This cover closes the inlet end of a screw compressor's housing and carries the inlet bearings and shaft seal. Positions are y/z in mm from midway between the rotor axes; depths run forward from the joint.

- Rotors: male 42/0, female -42/0, in 120.2 and 95 bores.
- Roller bearings: 80 x 18 (male) and 52 x 15, front faces 26 and 22 deep.
- Seal carrier: 80 across, 26 to 60 deep, held by an 82 circlip and withdrawn forward.
- Housing threads M12: 85/87, 160/34, 152/-62, 19/-97, -112/-70, -116/32, -48/76. Dowels 8: 150/63, -88/58.
- Oil for bearings and seal arrives at 42/-74.
- Intake air must reach the flutes' ends above z = -30.
- A 3.75 plate, y -40 to 16, z -61 to 12, lies below the joint face.
- The coupling starts 84 deep.
- 15 bar after a stop, without leaks.
- 3,000 yearly; we have a foundry.

Bearing housings of different heights rise from one flange, so the cover is sand cast in ductile iron and then machined. The flange is 18 mm thick, parted 16 mm from the joint and drafted 1.2° both ways.

One 80 mm bore takes the male's bearing and the seal carrier, which puts both on one axis. Its mouth opens to 82 mm, and a 15° cone leads the carrier's O-ring in. The female's bore is blind and needs no seal.

An O-ring groove surrounds both bores. It encloses about 29,300 mm², so 15 bar gives 44 kN, on average 6.3 kN for each of seven M12.

One dowel has a reamed hole. The other has a slot pointing at the first, so an error in their spacing cannot jam the cover.

A recess 10 mm deep lets air into the flutes. The plate's own recess is 3.8 mm deep, which keeps it under the joint face. A 2 mm jet and cross drillings share out the oil.

The model, in build123d:

```python
"""Front cover. x = 0 is the joint face, and depths run toward -x. The rotor axes lie at z = 154, which is the brief's z = 0."""

import cmath
import math
from build123d import *

M4 = (4, 0.7)
M8F = (8, 1)
M12_CLEAR = 13.5
PX = (1, 0, 0)
NX = (-1, 0, 0)
PY = (0, 1, 0)
PZ = (0, 0, 1)
BLEND, DRAFT = 4, 1.2  # cast fillets; the flange's draft from its parting
DRILL_POINT = 0.3  # of its diameter
EDGE = 0.5
LEAD_IN = 1
ON_END = (Align.CENTER, Align.CENTER, Align.MIN)
AXIS_Z, CENTRES = 154, 84
MALE, FEMALE = (CENTRES / 2, AXIS_Z), (-CENTRES / 2, AXIS_Z)  # y, z
NU208, NU205 = (40, 80, 18, 10, 15), (25, 52, 15, 6.8, 14)
MALE_INLET_X, FEMALE_INLET_X = -26, -22  # outer faces of the inlet bearings
MALE_CLIP, FEMALE_CLIP = (83.5, 2.65, 2.5, 7, 3), (55, 2.15, 2, 4.7, 2.5)  # DIN 472: groove, its width, thickness, breadth, plier holes
CARRIER_D = NU208[1]
CARRIER_X = -60
CARRIER_ENTRY_D, CARRIER_CLIP, CARRIER_LEAD, CARRIER_LEAD_ANGLE = 82, (85.5, 2.65, 2.5, 7, 3), 3, 15  # the circlip: DIN 472
CARRIER_LEAD_D = CARRIER_D + 2 * CARRIER_LEAD * math.tan(math.radians(CARRIER_LEAD_ANGLE))
FRONT_T = 18
HUMP_X = -40
NOSE_X = -68
NOSE_D = 112
NOSE_MOUTH_D, NOSE_MOUTH_DEEP = 94, 2
FRONT_PARTING, HUMP, HUMP_R = -16, ((-40, 146), 43), 64  # the hump's circle over the female's bearing, and its radius round the male's
INLET_PORT_DEEP, INLET_PORT_LOW, INLET_PORT_OUT, INLET_PORT_IN = 10, 124, (51, 62), (32, 46)  # radii round the female and the male
INLET_PLATE, INLET_PLATE_R = [(-26, 93), (8, 93), (16, 126), (16, 166), (-40, 166), (-40, 124)], 6
INLET_PLATE_DEEP = 3.8
INLET_PLATE_PLAY = 0.2
INLET_PLATE_SCREWS = [(-18, 102), (0, 101)]
BOX_Y, BOX_Z = -134, 74
FRONT_SIDE = BOX_Y - 1
FRONT_OUTLINE = [(FRONT_SIDE, BOX_Z), (-100, 56), (10, 41), (60, 44), (150, 66), (179, 100), (179, 203), (124, 265), (18, 265), (8, 247), (-70, 247), (FRONT_SIDE, 200)]
FRONT_SCREWS = [(85, 241), (160, 188), (152, 92), (19, 57), (-112, 84), (-116, 186), (-48, 230)]
FRONT_DOWELS, DOWEL_D, DOWEL_L = [(150, 217), (-88, 212)], 8, 24
DOWEL_DEEP, DOWEL_SLOT = DOWEL_L / 2 + 1, DOWEL_D + 1  # the cover takes the first dowel in a reamed hole, the second in a slot that points at the first
FRONT_SEAL_R = (60, 84)  # O-ring round the female and the male bore
CORD_GROOVE_W = 5.2
CORD_GROOVE_DEEP = 3.1
FEED_X, FEED_BOSS_Z, FEED_JET_D, FEED_SLOPE = -30, 57, 2, 30  # oil to the seal and both inlet bearings
PRIMING, PRIMING_SLOPE, PRIMING_SINK = (-43, 0, 197), 18, 4  # the drilling through which the seal is oiled before the first start
PRIMING_BLOCK, FEED_RIB, LABEL_STRIP = (-12, 52, 165, 221, 6), (28, 56, FEED_BOSS_Z, 110, 5), (-114, -104, 108, 168, 4)  # from y, to y, from z, to z, corner
PRIMING_BLOCK_H, FEED_RIB_H, LABEL_STRIP_H, DOWEL_BOSS = 46, 48, 4, (17, 2)  # the boss: diameter, height
UPPER_LUG, LOWER_LUG = (-8, 12, 200, 262, 5), (-92, -48, 41, 64, 7)  # for the machining clamps
UPPER_LUG_H, LOWER_LUG_H = (21, 6), (13, 12)  # before and behind the parting
FAR_GALLERY = (MALE[0], 80)


def seat(at, way, out=0):
    """A place whose z points along way, out further on."""
    return Location(Plane(Vector(at) + Vector(way) * out, z_dir=way))


def across(x):
    """The plane square to the rotors at x; its own axes are y and z."""
    return Plane.YZ.offset(x)


def rounded(points, radius):
    with BuildSketch() as outline:
        with BuildLine():
            FilletPolyline(*points, radius=radius, close=True)
        make_face()
    return outline.sketch


def pear(a, ra, b, rb):
    """Two circles and the tangents between them."""
    a, b = complex(*a), complex(*b)
    ways = [cmath.rect(1, cmath.phase(b - a) + s * math.acos((ra - rb) / abs(b - a))) for s in (-1, 1)]
    p, q, r, s = [(v.real, v.imag) for v in (a + ra * ways[0], b + rb * ways[0], b + rb * ways[1], a + ra * ways[1])]
    far, near = b + rb * (b - a) / abs(b - a), a - ra * (b - a) / abs(b - a)
    with BuildSketch() as outline:
        with BuildLine():
            Line(p, q)
            ThreePointArc(q, (far.real, far.imag), r)
            Line(r, s)
            ThreePointArc(s, (near.real, near.imag), p)
        make_face()
    return outline.sketch


def turned(*points):
    """The body of a half section, given as (diameter, z)."""
    with BuildPart() as body:
        with BuildSketch(Plane.XZ):
            with BuildLine():
                Polyline(*[(d / 2, z) for d, z in points], close=True)
            make_face()
        revolve(axis=Axis.Z)
    return body.part


def barrel(d, low, high, mode=Mode.ADD, top_d=None):
    """Adds a round step about z to the piece that is being built, or bores one; with top_d it is a cone."""
    with Locations((0, 0, low)):
        if top_d is None:
            Cylinder(d / 2, high - low, align=ON_END, mode=mode)
        else:
            Cone(d / 2, top_d / 2, high - low, align=ON_END, mode=mode)


def bore(d, low, high, top_d=None):
    barrel(d, low, high, Mode.SUBTRACT, top_d)


def boss(at, way, d, length, edge=1.5):
    """A drafted round boss whose face lies at a point and looks along way."""
    return seat(at, way) * turned((0, 0), (d - 2 * edge, 0), (d, -edge), (d + length * 0.07, -length), (0, -length))


def core_d(thread):
    return thread[0] - thread[1]


def tapped(thread, deep, drilled=0):
    """The steps of a blind tapped hole; its drill may run on further."""
    return (thread, deep), (core_d(thread), drilled or deep + 2 * thread[1])


def drills(holes):
    """The metal that holes take away. A hole is its mouth, its way and its steps: (diameter or thread, depth)."""
    bodies = []
    for at, way, *steps in holes:
        outline, start, core, drilled = [(0, 0)], 0, None, False
        for size, depth in steps:
            d = size[0] if isinstance(size, tuple) else size
            cone = DRILL_POINT * (outline[-1][0] - d) if drilled else 0  # a drill leaves its point
            drilled = d < DOWEL_D or d < 26 and (d == core or depth - start >= 3 * d)
            outline, start, core = outline + [(d, start + cone), (d, depth)], depth, core_d(size) if isinstance(size, tuple) else None
        point = DRILL_POINT * d if d < 26 and d == min(p[0] for p in outline[1:]) else 0
        bodies.append(seat(at, way) * turned(*outline, (0, start + point)))
    return bodies


def lead_ins(mouths):
    """The metal that chamfers take from the mouths of bores."""
    return [seat(at, way) * turned((0, 0), (d + 2 * size, 0), (d - 2, size + 1), (0, size + 1)) for at, way, d, size in mouths]


def blend(bodies, radius=BLEND):
    """Joins bodies to the casting that is being built, with a fillet round the joint."""
    add(bodies)
    fillet(edges(Select.NEW), radius)


def clipped_seat(bearing, clip, deep):
    """The steps of a bore that holds an outer ring between a circlip and its floor."""
    _, outside, wide, *_ = bearing
    return (outside, deep - wide - clip[1]), (clip[0], deep - wide), (outside, deep)


def sloping(through, degrees, back):
    """Mouth and way of a drilling that falls toward the far side; it starts so far back from a point on it."""
    way = Vector(PY).rotate(Axis.X, -degrees)
    return tuple(Vector(through) - way * back), tuple(way)


FRONT_PLUGS = [((FEED_X, MALE[0], FEED_BOSS_Z), PZ), sloping((FEED_X, *HUMP[0]), FEED_SLOPE, HUMP[1]), sloping(PRIMING, PRIMING_SLOPE, 13)]
FEED_HOLES = [
    ((0, *FAR_GALLERY), NX, (6, 20), (FEED_JET_D, -FEED_X)),
    (*FRONT_PLUGS[0], *tapped(M8F, 10), (5, 64)),
    (*FRONT_PLUGS[1], (M8F, 10), (M8F[0] - M8F[1], 56), (6.8, 137)),  # across the female's room, down to the male's feed
    (*FRONT_PLUGS[2], *tapped(M8F, 10 + PRIMING_SINK), (4, 54)),
]
INLET_PLATE_HOLES = [((-INLET_PLATE_DEEP, *at), NX, *tapped(M4, 8, 10)) for at in INLET_PLATE_SCREWS]
FRONT_HOLES = [
    ((0, *MALE), NX, *clipped_seat(NU208, MALE_CLIP, -MALE_INLET_X)[:2], (CARRIER_D, -CARRIER_X), (CARRIER_CLIP[0], CARRIER_CLIP[1] - CARRIER_X), (CARRIER_ENTRY_D, -NOSE_X)),
    ((0, *FEMALE), NX, *clipped_seat(NU205, FEMALE_CLIP, -FEMALE_INLET_X), (NU205[1] - 9, 33)),
    *[((0, *at), NX, (M12_CLEAR, FRONT_T), (20, FRONT_T + 4)) for at in FRONT_SCREWS],
    *[((0, *at), NX, (DOWEL_D, DOWEL_DEEP), (5, FRONT_T + 3)) for at in FRONT_DOWELS],
    *FEED_HOLES,
    *INLET_PLATE_HOLES,
]
FRONT_LEAD_INS = [((0, *MALE), NX, NU208[1], LEAD_IN), ((0, *FEMALE), NX, NU205[1], LEAD_IN)]  # for the outer rings, which the land behind guides over the circlip's groove


def front_seal_line(grow=0):
    return pear(FEMALE, FRONT_SEAL_R[0] + grow, MALE, FRONT_SEAL_R[1] + grow)


def prism(outline, x, length, edge, taper=2, ease=fillet):
    """An outline across the rotors, standing out from x toward the drive end, drafted and rounded."""
    with BuildPart() as body:
        extrude(across(x) * outline, length, dir=NX, taper=taper)
        ease(body.faces().sort_by(Axis.X)[0].edges(), edge)
    return body.part


def parted(outline, front, back, edge, taper):
    """An outline drafted both ways from the cover's parting."""
    with BuildPart() as body:
        add(prism(outline, FRONT_PARTING, front, edge, taper))
        extrude(across(FRONT_PARTING) * outline, back, dir=PX, taper=taper)
    return body.part


def slab(y0, y1, z0, z1, radius):
    return rounded([(y0, z0), (y1, z0), (y1, z1), (y0, z1)], radius)


def front_cover_skin(joint_x=0):
    """The casting's outside, solid."""
    with BuildPart() as skin:
        add(parted(rounded(FRONT_OUTLINE, 6), FRONT_T + FRONT_PARTING, joint_x - FRONT_PARTING, 1.9, DRAFT))
        blend(prism(pear(*HUMP, MALE, HUMP_R), 4 - FRONT_T, 4 - FRONT_T - HUMP_X, 6), 6)
        blend(boss((NOSE_X, *MALE), NX, NOSE_D, HUMP_X - NOSE_X + 14, edge=2))
        blend(prism(slab(*PRIMING_BLOCK), FRONT_PARTING, PRIMING_BLOCK_H, 2), 3)
        blend(prism(slab(*FEED_RIB), FRONT_PARTING, FEED_RIB_H, 3, taper=DRAFT), 3)
        blend(parted(slab(*UPPER_LUG), *UPPER_LUG_H, 2, 2), 2.5)
        blend(parted(slab(*LOWER_LUG), *LOWER_LUG_H, 2, 2), 3)
        blend(prism(slab(*LABEL_STRIP), 1 - FRONT_T, LABEL_STRIP_H, 1), 1.5)
        blend([boss((-FRONT_T - DOWEL_BOSS[1], *at), NX, DOWEL_BOSS[0], 2 * DOWEL_BOSS[1], edge=1) for at in FRONT_DOWELS], 0.9)
    return skin.part


def inlet_port(joint_x=0):
    """The recess that lets air into the ends of the opening flutes. The hump backs it round the male;
    round the female much of it has only the flange's remaining 8 mm behind it."""
    with BuildPart() as port:
        with BuildSketch(across(joint_x)) as plan:
            for (female_r, male_r), mode in ((INLET_PORT_OUT, Mode.ADD), (INLET_PORT_IN, Mode.SUBTRACT)):
                add(pear(FEMALE, female_r, MALE, male_r), mode=mode)
            with Locations((0, INLET_PORT_LOW)):
                Rectangle(300, 100, align=(Align.CENTER, Align.MAX), mode=Mode.SUBTRACT)
            fillet(plan.vertices().group_by(Axis.Y)[0], BLEND)
        extrude(amount=-joint_x - INLET_PORT_DEEP)
        draft(port.faces().filter_by(Axis.X, reverse=True), across(0), -2)
        fillet(port.faces().sort_by(Axis.X)[0].edges(), 3)
    return port.part


def dowel_slot():
    (y0, z0), (y1, z1) = FRONT_DOWELS
    with BuildSketch() as slot:
        with Locations((y1, z1)):
            SlotOverall(DOWEL_SLOT, DOWEL_D, rotation=math.degrees(math.atan2(z0 - z1, y0 - y1)))
    return slot.sketch


def inlet_plate_recess():
    with BuildSketch() as outline:
        add(rounded(INLET_PLATE, INLET_PLATE_R))
        offset(amount=INLET_PLATE_PLAY)
    return outline.sketch


with BuildPart() as cover:
    add(front_cover_skin())
    add(inlet_port(), mode=Mode.SUBTRACT)
    with BuildSketch(across(0)):
        add(front_seal_line(CORD_GROOVE_W / 2))
        add(front_seal_line(-CORD_GROOVE_W / 2), mode=Mode.SUBTRACT)
    extrude(amount=-CORD_GROOVE_DEEP, mode=Mode.SUBTRACT)
    extrude(across(0) * inlet_plate_recess(), INLET_PLATE_DEEP, dir=NX, mode=Mode.SUBTRACT)
    add(drills(FRONT_HOLES), mode=Mode.SUBTRACT)
    add(lead_ins(FRONT_LEAD_INS), mode=Mode.SUBTRACT)
    with BuildSketch(across(NOSE_X)):
        with Locations(MALE):
            Circle(NOSE_MOUTH_D / 2)
    extrude(amount=NOSE_MOUTH_DEEP, mode=Mode.SUBTRACT)
    chamfer(cover.faces(Select.LAST).filter_by(Axis.X).sort_by(Axis.X)[-1].inner_wires()[0].edges(), EDGE)
    with Locations(seat((CARRIER_X, *MALE), PX)):
        bore(CARRIER_LEAD_D, 0, CARRIER_LEAD, top_d=CARRIER_D)
    extrude(across(0) * dowel_slot(), DOWEL_DEEP, dir=NX, mode=Mode.SUBTRACT)

result = cover.part
```
